Below each hip of a walking exoskeleton the leg can be opened sideways for getting in, and the thigh can turn slightly about its length. This part joins the two motions. Heights are from the sideways pivot.
- Above: the hip's tongue, 15.9 mm thick and 24 mm wide, on a 10 mm pin running fore and aft. An 8 mm locking pin goes through both, 18 up.
- The tongue's lower end has two stop faces, one for the straight leg at −11 and one for 45° open. Both must land on this part.
- Below: two 16 mm bushes in the thigh strut, at −22 to −33 and −61 to −73. The upper one's flange, with a flared mouth, ends at −21.
- A 6 mm dowel, pressed crosswise at −54, limits the turning.
- Load: 110 N m fore and aft.
- 40 a year.

The fore-and-aft moment decides the material. At the root of a 15.96 mm stub, 110 N m gives 276 MPa before any rise at the corner. I use 42CrMo4, bought quenched and tempered, so nothing warps after the holes are reamed.

The stub is turned and then ground to run in the bushes, and its root has a 1.5 mm fillet that the bush's flared mouth leaves room for. It is 53 mm long and passes through both bushes. A reamed 5.97 mm cross hole grips the dowel.

The upper half is milled as a fork, with a 16 mm gap between two 8 mm cheeks. Both pin holes are reamed through the two cheeks in line. The fork's floor lies 11 mm under the pivot, so it is the stop for both faces of the tongue and needs no extra piece. The moment pries at the cheeks' roots, so 5 mm holes drilled along them replace the sharp corners. Nickel plating protects the steel.

CAD program (CadQuery, mm):

```python
"""Abduction knuckle, upright on its stub's axis, x forward. The sideways pivot lies at z = 344, so take 344 from each z to get the brief's heights."""

import cadquery as cq

LEAD_IN = 0.4
STRUT_NECK = 22
STRUT_TOP = 322
ABDUCTION_Z = 344
LOCK_Z = 362
CLEVIS_R = 11
TONGUE = 8
CHEEK = 16
KNUCKLE_HALF = 15
ROOT_RELIEF = 5
STUB_D = 16
STUB_END = 270
STUB_FILLET = 1.5
LEVER_Z = 290
LEVER_D = 6

KNUCKLE_FOOT, CLEVIS_FLOOR = STRUT_TOP + 1, ABDUCTION_Z - CLEVIS_R
STUB_R = STUB_D / 2 - 0.02

top, h = LOCK_Z + 9, KNUCKLE_HALF
shoulder = ABDUCTION_Z + 4

block = (
    cq.Workplane("YZ")
    .polyline([(-h, KNUCKLE_FOOT), (h, KNUCKLE_FOOT), (h, shoulder), (8, top), (-8, top), (-h, shoulder)])
    .close()
    .extrude(CHEEK, both=True)
    .edges("|X")
    .edges(cq.selectors.BoxSelector((-1, -h - 1, shoulder - 1), (1, h + 1, shoulder + 1)))
    .fillet(20)
    .edges("|X and >Z")
    .fillet(7)
)

clevis = (
    cq.Workplane("XZ")
    .moveTo(-TONGUE, top + 1)
    .lineTo(-TONGUE, CLEVIS_FLOOR)
    # they round the cheeks' roots
    .threePointArc((-TONGUE + ROOT_RELIEF / 2, CLEVIS_FLOOR - ROOT_RELIEF / 2), (-TONGUE + ROOT_RELIEF, CLEVIS_FLOOR))
    .lineTo(TONGUE - ROOT_RELIEF, CLEVIS_FLOOR)
    .threePointArc((TONGUE - ROOT_RELIEF / 2, CLEVIS_FLOOR - ROOT_RELIEF / 2), (TONGUE, CLEVIS_FLOOR))
    .lineTo(TONGUE, top + 1)
    .close()
    .extrude(h + 1, both=True)
)

stub = (
    cq.Workplane("XZ")
    .moveTo(0, STUB_END)
    .lineTo(STUB_D / 2 - 0.6, STUB_END)
    .lineTo(STUB_R, STUB_END + 0.6)
    .lineTo(STUB_R, KNUCKLE_FOOT - STUB_FILLET)
    .tangentArcPoint((STUB_R + STUB_FILLET, KNUCKLE_FOOT), relative=False)
    .lineTo(STRUT_NECK / 2, KNUCKLE_FOOT)
    .lineTo(STRUT_NECK / 2, KNUCKLE_FOOT + 1)
    .lineTo(0, KNUCKLE_FOOT + 1)
    .close()
    .revolve(360, (0, 0), (0, 1))
)

knuckle = block.cut(clevis).union(stub)

for z, d in ((ABDUCTION_Z, 10), (LOCK_Z, 8)):
    pin = cq.Workplane("YZ", origin=(-CHEEK, 0, z)).circle(d / 2).extrude(2 * CHEEK)
    knuckle = knuckle.cut(pin)

knuckle = (
    knuckle.faces(">X")
    .edges("%CIRCLE")
    .filter(lambda e: e.radius() < 6)
    .chamfer(LEAD_IN)
)

lever = cq.Workplane("XZ", origin=(0, 0, LEVER_Z)).circle((LEVER_D - 0.03) / 2).extrude(STUB_D / 2, both=True)

result = knuckle.cut(lever)
```
